A spring-applied brake squeezes its friction disc against a plate that can't turn. Taking the face toward the disc as datum, the lining is a ring of 33.5 to 39.2 mm diameter, pressed on with 148 N and passing up to 1.1 N m. Three spacers, 4.5 across, stand behind that face on a 45 circle at 30°, 150° and 270°, and M2.5 screws from the front pull the plate onto them. A boss of the disc, 29.6 across, turns in the plate's middle. The housing round it is 54 wide, and another part begins 2.3 in front of the datum with a rim, 50 across inside, whose hollow takes the screw heads. The brake runs dry. Yearly need: 20,000.

The lining needs a flat steel face, so the plate is pierced and blanked from 2.0 DC01, ground on both faces to 1.8 and given a thin, dry phosphate coat against rust. Oil or thick plating would upset the friction. At 1.8 it keeps 0.5 clear of the part in front.

The bore is 31. The disc's boss turns in it with 0.7 all round, and the whole lining still has steel behind it. Outside it measures 52, which leaves 2.15 of metal beyond the screw holes and 1 mm to the housing.

The holes are 2.7 for M2.5 screws, closer than a usual clearance hole, so the plate stays centred. Torque puts only 1.1 / 3 / 0.0225 = 16 N on each screw, which friction under its head can carry.

CAD program (CadQuery, mm):

```python
"""Fixed plate. z = 0 is its front face; the datum, the face toward the disc, lies at z = 1.8."""

import cadquery as cq

BRAKE_CIRCLE = 45
FIXED_T = 1.8
FIXED_D = 52
FIXED_BORE = 31
BRAKE_SCREW_ANGLE = 30
SPACER_BORE = 2.7


result = (
    cq.Workplane("XY")
    .circle(FIXED_D / 2)
    .circle(FIXED_BORE / 2)
    .extrude(FIXED_T)
    .polarArray(BRAKE_CIRCLE / 2, BRAKE_SCREW_ANGLE, 360, 3)
    .circle(SPACER_BORE / 2)
    .cutThruAll()
)
```
